A robot's contact bar moves back on two parallel links when it touches something. The links' fixed ends turn on two pins under a crossbar, and this part carries those pins.

- The crossbar is a steel box tube, 30 mm wide from front to back. Its underside is the datum.
- The pins are upright and 80 mm apart. The front one lies 5 mm ahead of the crossbar's middle line. The line to the rear one leans 14 degrees from straight back, toward the robot's middle.
- Each pin is a shoulder screw put in from below, with an M10 thread 16 mm long, through a hard washer 4 mm thick and 28 mm across.
- The washers' seats lie 15 mm below the crossbar.
- A 55 N push at the bar's tip puts about 230 N sideways on each pin, in opposite directions.
- The links bind unless the pins are parallel and well spaced.
- 40 a year; outdoors.

Flat bar of 30 x 15 mm in S235 already has the height between crossbar and washers, so sawing it to length finishes the outside. It is welded under the crossbar and reaches back to the rear pin.

Past the 4 mm washer, 12 mm of each screw's thread goes into the 15 mm bar. That is more than one diameter, and the screw does not reach the crossbar.

The 30 mm width supports the whole 28 mm washer. For the same reason the bar runs 14 mm past each pin, which makes it 108 mm long.

Strength is no issue. The rear pin's 230 N acts about 60 mm behind the crossbar: 14 N m on 15 x 30² / 6 = 2,250 mm³, or 6 MPa.

The two holes decide whether the links run freely, so they are drilled and tapped in a jig that sets their 80 mm spacing.

The part in CadQuery (millimetres):

```python
"""Guide lug.

The origin lies on the front pin's axis at half the bar's thickness, 7.5 below the crossbar.
z runs along the bar to the rear pin; y is upright, along the pins.
"""

import cadquery as cq

HARD_WASHER = (10.5, 28, 4)  # DIN 6340, the seat of each overhung pin's shoulder
GUIDE_LUG_T = 15
GUIDE_PIVOTS = (120, 200)
GUIDE_EYE = 15

GUIDE_SPACING = GUIDE_PIVOTS[1] - GUIDE_PIVOTS[0]
GUIDE_LUG_ENDS = (-HARD_WASHER[1] / 2, GUIDE_SPACING + HARD_WASHER[1] / 2)


def make_guide_lug():
    length = GUIDE_LUG_ENDS[1] - GUIDE_LUG_ENDS[0]
    lug = (
        cq.Workplane("XY", origin=(0, 0, GUIDE_LUG_ENDS[0]))
        .box(2 * GUIDE_EYE, GUIDE_LUG_T, length, centered=(True, True, False))
    )
    pins = (
        cq.Workplane("XZ")
        .pushPoints([(0, z) for z in (0, GUIDE_SPACING)])
        .circle(10 / 2)
        .extrude(GUIDE_LUG_T, both=True)
    )
    return lug.cut(pins)


result = make_guide_lug()
```
